A servo motor's position sensor sits in a round chamber at its rear, and this part closes that chamber against splashing coolant (IP65). The chamber is 68 mm in bore and opens in a flat face, our datum. Four M4 threads lie in that face on a 78 mm circle at 45°. The sunk heads of four other screws, which must stay free, begin outside an 89 mm circle.

The spinning shaft tail stands 7.5 mm out of the datum, with an 18.6 mm nut round it. Sensor wires turn down at 29 mm radius, and clamped ears fill the chamber up to 7.8 mm below the datum. Service staff must be able to take the cover off after years in place. Yearly need: 3,000.

The shaft tail and its nut stand proud of the face, so the cover is a hat rather than a flat plate. Die casting in A380 gives the hat directly; only the joint, the crown's top, the holes and the notches are machined.

The crown rises 11.5 mm with a 2.5 mm top, which leaves 1.5 mm over the spinning shaft tail. A 67.94 mm spigot reaches 4.5 mm into the chamber, clear of the ears, and carries the O-ring groove. Sealing on the spigot means that the ring's squeeze does not depend on how hard the screws are tightened.

The rim is 88 mm across and 3 mm thick, with four 4.5 mm holes. An O-ring can stick after years, so two notches 8 mm wide and 1.5 mm deep under the rim take a screwdriver.

The part in build123d (millimetres):

```python
"""Resolver cover."""

import math
from build123d import *

BODY_END = 120
CLEARANCE = {3: 3.4, 4: 4.5, 5: 5.5}
LEAD_IN = 0.5
PILOT_PLAY = 0.03
STOCK = 0.5  # on die-cast faces that are machined
DRAFT_IN = 3
CAST_R = 1.5
RING_GROOVE_W = 2.1
RING_GROOVE_DEPTH = 1.2
CHAMBER_D = 68
COVER_D, COVER_T, COVER_END, COVER_WALL, COVER_SPIGOT_L = 88, 3, 131.5, 2.5, 4.5
COVER_SCREW_AT = 39
PRY_W, PRY_AT, PRY_DEPTH = 8, 42, 1.5  # two notches under the cover's rim


def lean(height, angle):
    """How far a drafted wall moves in over its height."""
    return height * math.tan(math.radians(angle))


def polar(radius, angle):
    return radius * math.cos(math.radians(angle)), radius * math.sin(math.radians(angle))


def turned(point, angle):
    c, s = polar(1, angle)
    return point[0] * c - point[1] * s, point[0] * s + point[1] * c


def pinwheel(point):
    return [turned(point, 90 * k) for k in range(4)]


def outline(corners, plane=Plane.XY):
    """A face through corners (u, v), or (u, v, radius) where a corner is rounded."""
    with BuildSketch() as flat:
        with BuildLine():
            Polyline([c[:2] for c in corners], close=True)
        make_face()
        for u, v, radius in (c for c in corners if len(c) == 3):
            fillet(flat.vertices().sort_by_distance((u, v, 0))[0], radius)
    return plane * flat.sketch.face()


def half_section(corners):
    """A face in (radius, z), to revolve about Z."""
    return outline(corners, Plane.XZ)


def ring_section(bore, outside, start, width):
    return half_section([(bore / 2, start), (outside / 2, start), (outside / 2, start + width), (bore / 2, start + width)])


COVER_SCREWS = pinwheel(polar(COVER_SCREW_AT, 45))
COVER_PILOT_R = (CHAMBER_D - 2 * PILOT_PLAY) / 2
COVER_TOP = COVER_END - BODY_END
COVER_SPIGOT = [(COVER_PILOT_R - LEAD_IN, -COVER_SPIGOT_L), (COVER_PILOT_R, LEAD_IN - COVER_SPIGOT_L), (COVER_PILOT_R, 0)]
COVER_GROOVE_AT = -1 - RING_GROOVE_W


def cover_casting():
    """A hat over the position sensor; z = 0 is the datum face, and the crown rises toward +z."""
    inside, crown = CHAMBER_D / 2 - 3.5, CHAMBER_D / 2 - 1
    with BuildPart() as casting:
        revolve(half_section([
            (0, COVER_TOP + STOCK), (crown - lean(COVER_TOP, 6), COVER_TOP + STOCK, 3), (crown, COVER_T, 1),
            (COVER_D / 2 - lean(COVER_T, DRAFT_IN), COVER_T, 1), (COVER_D / 2, -STOCK),
            (CHAMBER_D / 2 + STOCK + lean(COVER_SPIGOT_L, DRAFT_IN), -STOCK, 0.8), (CHAMBER_D / 2 + STOCK, -COVER_SPIGOT_L - STOCK),
            (inside + 0.5, -COVER_SPIGOT_L - STOCK), (inside - lean(COVER_TOP, 5), COVER_TOP - COVER_WALL, CAST_R), (0, COVER_TOP - COVER_WALL)]), Axis.Z)
    return casting.part


casting = cover_casting()
with BuildPart() as cover:
    add(casting)
    revolve(half_section([(0, -10), (COVER_D, -10), (COVER_D, 0), *COVER_SPIGOT[::-1], (0, -COVER_SPIGOT_L)]), Axis.Z, mode=Mode.SUBTRACT)
    revolve(ring_section(CHAMBER_D - 2 * RING_GROOVE_DEPTH, CHAMBER_D, COVER_GROOVE_AT, RING_GROOVE_W), Axis.Z, mode=Mode.SUBTRACT)
    split(bisect_by=Plane.XY.offset(COVER_TOP), keep=Keep.BOTTOM)
    with Locations(COVER_SCREWS):
        Hole(CLEARANCE[4] / 2)
    # A screwdriver in these notches lifts the cover off its O-ring
    with BuildSketch():
        with PolarLocations(PRY_AT + PRY_W / 2, 2, 90):
            SlotCenterToCenter(PRY_W, PRY_W)
    extrude(amount=PRY_DEPTH, mode=Mode.SUBTRACT)

result = cover.part
```
